- Rear cover of a robot's head, behind a tilted screen. It carries an emergency stop button and a rod aerial.
- Datum: floor and the base's axis; y runs rearward.
- Rails: rear faces at y = -182, M5 threads at x = ±80, z = 1094.
- Steel head bracket: a fork with prongs from x = 42 to 72 on each side, its top at z = 1232, running back to y = -66, where it has M3 threads at x = ±57, z = 1212.
- Stop button: bought, for a 22.3 mm hole; 47 mm deep below the panel. A palm may slap it with 200 N.
- Aerial: M6 stud, on a 30 mm elbow; keep it clear of that palm.
- The column's rear cover ends at z = 1072, about 223 mm wide.
- The column's front cover is 234 mm wide, 261 mm in radius and 3 mm thick. Its side lips end at y = -222 and lie outside the hood's lower front edges.
- Screen: it leans back 35 degrees from upright, and the back of its frame passes through y = -190, z = 1179.
- It comes off to the rear, for service. 1,500 a year.

The slap decides the inside. A 3 mm ABS roof would give under 200 N, so two ribs hang from it over the steel fork. Their undersides have 0.6 degrees of draft, which leaves 0.5 mm of air at the fork's rear end and 1 mm at the ribs' front ends. The roof bends that far and then the bracket carries the hand.

The button sits in the roof at y = -92, at z = 1246. The aerial's 6.5 mm hole is in the rear wall at y = -54, and with its elbow the rod stands 68 mm behind the button.

The hood continues the column below it, then slopes out to the rear to make room for the fork and the button's contacts. It is moulded and drawn to the rear, with 2 degrees on the sides and 1 on the roof. The stop's hole lies across that draw, so it is drilled afterwards in a jig instead of asking for a slide.

Four cups sink to the frame from behind: two for M5 at the rails, two for M3 at the fork. Its front is cut parallel to the screen.

The part in CadQuery (millimetres):

```python
"""Hood."""

import math
import cadquery as cq

WALL, DRAFT, SEAM = 3, 1, 0.5
LEAN = math.tan(math.radians(DRAFT))
ROOT_R, RIB_R = WALL / 2, WALL / 4  # in the corners between walls, and at the root of a rib
COLUMN_W = 234
COLUMN_R = 261
COLUMN_LIP_Y = -222
COLUMN_BACK_Y, COLUMN_BACK_R, COLUMN_TAPER, HOOD_Z = -172, 15, 2, 1072
HOOD_TOP, HOOD_BACK_Y, HOOD_CHIN = 1246, -54, (1122, 1190)
STOP_Y = -92
STOP_HOLE = 22.3
AERIAL_Z = 1213
AERIAL_HOLE = 6.5
SCREEN_AT, SCREEN_TILT = (0, -203, 1188), 35
FRAME_DEEP = 16
HEAD = cq.Location(SCREEN_AT, (90 - SCREEN_TILT, 0, 0))
RAIL = (20, 40)
RAIL_X = 80
RAIL_Y = -202
RAIL_BACK = RAIL_Y + RAIL[1] / 2
HOOD_SCREW_Z = 1094
HEAD_FORK, HEAD_FORK_Y, HEAD_FORK_Z, HEAD_FORK_SCREW_Z = (42, 72), -66, 1232, 1212
BACK = (0, 1, 0)
SIDES = (-1, 1)


def tan(degrees):
    return math.tan(math.radians(degrees))


def both(half):
    """A symmetric outline from its right half."""
    return [*half, *[(-p[0], *p[1:]) for p in reversed(half)]]


def outline(corners):
    """A polygon; a third number rounds that corner."""
    sketch = cq.Sketch().polygon([c[:2] for c in (*corners, corners[0])]).reset()
    for u, v, radius in (c for c in corners if len(c) == 3):
        sketch = sketch.vertices(cq.selectors.NearestToPointSelector((u, v, 0))).fillet(radius).reset()
    return sketch


def beside(path, distance):
    """The path moved to its left, with its rounded corners about the same centres."""
    ways = [(cq.Vector(*b[:2]) - cq.Vector(*a[:2])).normalized() for a, b in zip(path, path[1:])]
    moved = []
    for point, a, b in zip(path, [ways[0], *ways], [*ways, ways[-1]]):
        p = cq.Vector(*point[:2]) + cq.Vector(-a.y - b.y, a.x + b.x) * (distance / (1 + a.dot(b)))
        moved.append((p.x, p.y, *[r - math.copysign(1, a.cross(b).z) * distance for r in point[2:]]))
    return moved


def peg(point, diameter, length):
    """A drafted boss or pocket with that diameter at its tip, on the point, and its root behind."""
    return cq.Solid.makeCone(diameter / 2, diameter / 2 + length * LEAN, length, cq.Vector(*point), cq.Vector(*BACK))


def cups(part, places, bore, depth, hole, root):
    """Sunk screw seats: each place is on the face that is screwed down, and the cup opens toward the back. root: the radius with which it runs into the wall."""
    for place in places:
        part = part.union(cq.Workplane(obj=peg(place, bore + 2 * WALL - 1, depth - 1)))
    roots = [cq.Vector(x, y + depth - WALL, z) for x, y, z in places]
    part = part.edges().filter(lambda e: any((e.Center() - r).Length < 0.1 for r in roots)).fillet(root)
    for x, y, z in places:
        part = part.cut(cq.Workplane(obj=peg((x, y + WALL, z), bore, depth + 4)))
        part = part.cut(cq.Workplane("XZ", origin=(x, y, z)).circle(hole / 2).extrude(-WALL))
    return part


BACK_HALF = COLUMN_W / 2 - WALL - SEAM
HOOD_ROOF = cq.Location((0, STOP_Y, HOOD_TOP), (-DRAFT, 0, 0))


def head_plane(out):
    """Parallel to the glass, so far in front of it."""
    return cq.Workplane(cq.Plane(HEAD)).workplane(offset=out)


def hood_body(inset):
    roof = lambda y: HOOD_TOP - (y - STOP_Y) * LEAN
    path = [(COLUMN_BACK_Y, HOOD_Z - 30), (COLUMN_BACK_Y, HOOD_CHIN[0], 25), (HOOD_BACK_Y, HOOD_CHIN[1], 25), (HOOD_BACK_Y, roof(HOOD_BACK_Y), 16), (-280, roof(-280))]
    half = lambda y: BACK_HALF - inset - (y - COLUMN_LIP_Y) * tan(COLUMN_TAPER)
    plan = cq.Workplane("XY", origin=(0, 0, 1000)).polyline(both([(half(-300), -300), (half(0), 0)])).close().extrude(300)
    return (
        cq.Workplane("YZ", origin=(-130, 0, 0))
        .placeSketch(outline([*beside(path, inset), (-280, HOOD_Z - 30)]))
        .extrude(260)
        .intersect(plan)
        .edges()
        .filter(lambda e: abs(e.Center().x) > 90 and e.Center().y > -270 and e.Center().z > HOOD_Z - 25)
        .fillet(COLUMN_BACK_R - inset)
    )


def hood_moulding():
    hood = hood_body(0).cut(hood_body(WALL))
    # a slap on the stop button goes through these into the fork
    rib_x = HEAD_FORK[0] + 4
    narrowing = 2 * 66 * tan(0.6)
    rib = (
        cq.Workplane("XZ", origin=(0, HOOD_BACK_Y, HEAD_FORK_Z + 0.3 + 20 / 2))
        .rect(2.4, 20)
        .workplane(offset=66)
        .rect(2.4 - narrowing, 20 - narrowing)
        .loft()
    )
    ribs = rib.translate((-rib_x, 0, 0)).union(rib.translate((rib_x, 0, 0))).intersect(hood_body(WALL / 2))
    # the roots of the ribs, along the roof and down the back
    hood = (
        hood.union(ribs)
        .edges()
        .filter(lambda e: abs(abs(e.Center().x) - rib_x) < 2 and (e.Center().z > HOOD_TOP - 5 or e.Center().y > HOOD_BACK_Y - 12))
        .fillet(RIB_R)
    )
    hood = hood.intersect(cq.Workplane("XY").cylinder(2600, COLUMN_R - WALL - 2.5))
    hood = hood.cut(head_plane(-FRAME_DEEP - 0.3).rect(800, 800).extrude(300))
    foot = cq.Plane(origin=(0, -260, HOOD_Z), xDir=(1, 0, 0), normal=(0, -0.01, 1))
    hood = hood.cut(cq.Workplane(foot).rect(800, 800).extrude(-100))
    hood = cups(hood, [(s * RAIL_X, RAIL_BACK, HOOD_SCREW_Z) for s in SIDES], 10.5, COLUMN_BACK_Y - RAIL_BACK, 5.5, ROOT_R)
    hood = cups(hood, [(s * sum(HEAD_FORK) / 2, HEAD_FORK_Y, HEAD_FORK_SCREW_Z) for s in SIDES], 8.5, HOOD_BACK_Y - HEAD_FORK_Y, 3.4, ROOT_R)
    return hood.cut(cq.Workplane("XZ", origin=(0, HOOD_BACK_Y, AERIAL_Z)).cylinder(12, AERIAL_HOLE / 2))


# panel hole of a 22 mm button
hood = hood_moulding().cut(cq.Workplane(cq.Plane(HOOD_ROOF)).cylinder(12, STOP_HOLE / 2))

result = hood
```
